Behind a clock's dial, a small gear passes the motion from the minute wheel to the hour wheel at 4:1, and it links both to the shaft by which the owner sets the hands.

Distances are from the front plate's outer face. The setting shaft ends in a round steel nose, 1.985 mm in diameter, from a shoulder at 5.0 out to 11.1 mm. The minute wheel, brass, with a 3.5 mm bore, must sit at 6.5 to 7.3 and turn with this gear. The hour wheel has 48 teeth of module 0.5, set inward by 0.4 module, at 7.7 to 8.5, with its axis 15 mm away. The dial's back is at 12.0.

Setting the hands against their friction takes about 30 N mm at this shaft. The gear must come off the shaft for cleaning. 300 a year.

At 4:1 the hour wheel's 48 teeth need 12 leaves, shifted outward by 0.4 module. They run from 7.3 to 8.9 mm, 0.4 mm past the hour wheel on both sides.

The load is light and slow, so free-cutting brass will do, turned, reamed and hobbed. A hub of 3.47 mm runs the whole length from 5.0 to 11.1 mm. It is smaller than the root of the leaves, so the hob runs out. Behind the leaves it carries the minute wheel, soldered against their end face.

A 2.0 mm bore centres the gear on the nose. In front of the leaves there is 2.2 mm of hub, with a 0.7 mm hole across it for a 0.6 mm taper pin through hub and nose. The hub's hole clears the pin, which wedges in a 0.65 mm hole across the nose, at 10.0 mm. At 30 N mm each side of the pin carries 15 N, about 53 MPa in shear. The hour wheel overlaps the minute wheel from the front, so it comes off first. With the pin out, the gear then slides off.

The model, in CadQuery:

```python
"""Minute pinion. z = 0 is the back of the minute wheel, 6.5 mm from the front plate's outer face, and z runs toward the dial."""

from math import acos, cos, degrees, pi, radians, sin, tan
import cadquery as cq


def polar(centre, radius, angle):
    return (centre[0] + radius * cos(radians(angle)), centre[1] + radius * sin(radians(angle)))


O = (0, 0)
SOLDER = 0.03
PLATE_T = 2.5
FRONT = -14
FACE = FRONT - PLATE_T
SHIFT = 0.4
MINUTE_PINION = (12, 0.5)
LARGE_SEAT = 3.5
WHEEL_T = 0.8
MINUTE_X = FACE - 6.5
MINUTE_BOSS = 1.5
MINUTE_TEETH = (WHEEL_T, WHEEL_T + 1.6)
SETTING_NOSE, MINUTE_END, HUB_HOLE = 2, MINUTE_TEETH[1] + 2.2, 0.7
SETTING_PIN_X = MINUTE_X - (MINUTE_TEETH[1] + MINUTE_END) / 2


def gear(size, shift, z0, z1, backlash=0, addendum=1):
    """A gear from z0 to z1, with a tooth on +x."""
    n, module = size
    angle, tip = radians(20), module * (n / 2 + addendum + shift)
    root, base = tip - module * (addendum + 1.25), module * n / 2 * cos(angle)
    middle = (root + tip) / 2

    def flank(r, side, k):
        roll = acos(min(1, base / r))
        half = (pi / 2 + 2 * shift * tan(angle) - backlash / module) / n + tan(angle) - angle - tan(roll) + roll
        return polar(O, r, side * degrees(half) + 360 * k / n)

    outline = cq.Workplane("XY", origin=(0, 0, z0)).moveTo(*flank(root, -1, 0))
    for k in range(n):
        outline = (
            outline.threePointArc(flank(middle, -1, k), flank(tip, -1, k))
            .lineTo(*flank(tip, 1, k))
            .threePointArc(flank(middle, 1, k), flank(root, 1, k))
            .lineTo(*flank(root, -1, k + 1))
        )
    return outline.close().extrude(z1 - z0)


pinion = (
    cq.Workplane("XY", origin=(0, 0, -MINUTE_BOSS))
    .circle((LARGE_SEAT - SOLDER) / 2)
    .extrude(MINUTE_BOSS + MINUTE_END)
    .union(gear(MINUTE_PINION, SHIFT, *MINUTE_TEETH))
)
setting_bore = (
    cq.Workplane("XY", origin=(0, 0, -MINUTE_BOSS))
    .circle(SETTING_NOSE / 2)
    .extrude(MINUTE_BOSS + MINUTE_END)
)
pin_hole = (
    cq.Workplane("YZ", origin=(-LARGE_SEAT, 0, MINUTE_X - SETTING_PIN_X))
    .circle(HUB_HOLE / 2)
    .extrude(2 * LARGE_SEAT)
)

result = pinion.cut(setting_bore).cut(pin_hole)
```
